Two of the four rotors on a 1.6 kg quadcopter turn anticlockwise seen from above, and this is their propeller, 6,000 a year. It sits on a flat serrated seat 16.5 mm across, on a 5 mm shaft that stands 15.5 mm above the seat and is threaded M5 from 5 mm up; a lock nut 5.8 mm high with an 11 mm flange clamps it. Blades must stay within 140 mm of the axis. Each rotor lifts 3.9 N in hover, near 97 turns a second, and must reach 14 N within the motor's 0.26 N m and 25 A. The motor stands on a springy arm, so imbalance matters. It flies outdoors in sun and light rain.

Hover power falls as diameter grows, while torque limits the other end. I settle on two blades of 127 mm radius and 97 mm pitch, which I estimate take the full 25 A at full throttle. Thrust is to be measured.

The blade is widest, 27 mm, at 62 mm radius. It thickens from 1 mm at the tip to 3.6 mm at the hub, where bending is greatest.

Moulding in PA6-GF30 repeats the twisted shape at low cost in a plain two-plate tool. The hub is 9 mm high, so the 5.8 mm nut still ends below the shaft's tip. Six cored holes thin it.

The bore is moulded at 4.5 mm and reamed to 5.02 mm, which centres the hub within hundredths. Each propeller is then balanced to 1 g mm. At 97 turns a second that leaves 10⁻⁶ x 609² = 0.37 N of shaking force.

The model, in CadQuery:

```python
"""Propeller CCW."""

import math
import cadquery as cq

HUB_D = 18.5
HUB_H = 9
SHAFT_D = 5
PROP_PITCH, PROP_BORE, BLADE_LAND = 97, 5.02, 0.7
PROP_CORE, HUB_HOLES, HUB_HOLE_PCD, HUB_HOLE_D = 4.5, 6, 12, 3
BLADE = [(7, 8.5, 3.6, 4.5), (15, 12, 3.4, 4.8), (26, 19, 3, 5.2), (42, 26, 2.6, 5.4), (62, 27, 2.2, 5.6), (82, 24, 1.8, 5.8),
         (100, 19.5, 1.5, 6), (113, 15, 1.3, 6.1), (122, 10, 1.1, 6.2), (127, 4, 1, 6.2)]
BLADE_STEEPEST = 33


def turned(profile):
    """A round body from its (radius, z) outline."""
    return cq.Workplane("XZ").polyline(profile).close().revolve(360, (0, 0, 0), (0, 1, 0))


def blade_line(radius, chord, thick, height, hand):
    """(y, z of the camber line, upright thickness) from the trailing edge to the leading edge."""
    angle = min(math.atan(PROP_PITCH / (2 * math.pi * radius)), math.radians(BLADE_STEEPEST))
    form = [(0, 0), (0.2, 0.4), (0.45, 0.8), (0.7, 1), (0.9, 0.7), (1, 0.1)]
    return [(hand * (t - 0.55) * chord * math.cos(angle), height + (t - 0.5) * chord * math.sin(angle) + 0.14 * chord * t * (1 - t),
             BLADE_LAND + (thick / math.cos(angle) - BLADE_LAND) * full) for t, full in form]


def blade(hand):
    sections = []
    for row in BLADE:
        back, face = ([cq.Vector(row[0], y, z + way * t / 2) for y, z, t in blade_line(*row, hand)] for way in (1, -1))
        steps = [0, 0.2, 0.45, 0.7, 0.9, 1]
        sections.append(cq.Wire.assembleEdges([
            cq.Edge.makeSpline(back, parameters=steps), cq.Edge.makeLine(back[-1], face[-1]),
            cq.Edge.makeSpline(face, parameters=steps), cq.Edge.makeLine(face[0], back[0])]))
    return cq.Workplane(obj=cq.Solid.makeLoft(sections))


def propeller_blank(hand):
    """As moulded, before the bore is reamed."""
    prop = turned([(0, 0), (HUB_D / 2 - 0.1, 0), (HUB_D / 2, HUB_H / 2), (HUB_D / 2 - 0.1, HUB_H), (0, HUB_H)])
    one_blade = blade(hand)
    prop = prop.union(one_blade).union(one_blade.rotate((0, 0, 0), (0, 0, 1), 180))
    # A lead-in for the shaft, and cored holes that thin the hub
    prop = prop.cut(cq.Workplane("XY").circle(PROP_CORE / 2).extrude(HUB_H))
    prop = prop.cut(cq.Workplane(obj=cq.Solid.makeCone(SHAFT_D / 2 + 0.5, SHAFT_D / 2 - 0.5, 1)))
    core = cq.Solid.makeCone(HUB_HOLE_D / 2 + 0.1, HUB_HOLE_D / 2 - 0.05, HUB_H - 2.5)
    return prop.cut(
        cq.Workplane("XY")
        .polarArray(HUB_HOLE_PCD / 2, 30, 360, HUB_HOLES)
        .eachpoint(lambda loc: core.moved(loc))
    )


def propeller(hand):
    """Reamed for a 5 mm motor shaft. It is then balanced on a mandrel to 1 g mm by sanding the heavy blade"""
    return propeller_blank(hand).cut(cq.Workplane("XY").circle(PROP_BORE / 2).extrude(HUB_H))


result = propeller(1)
```
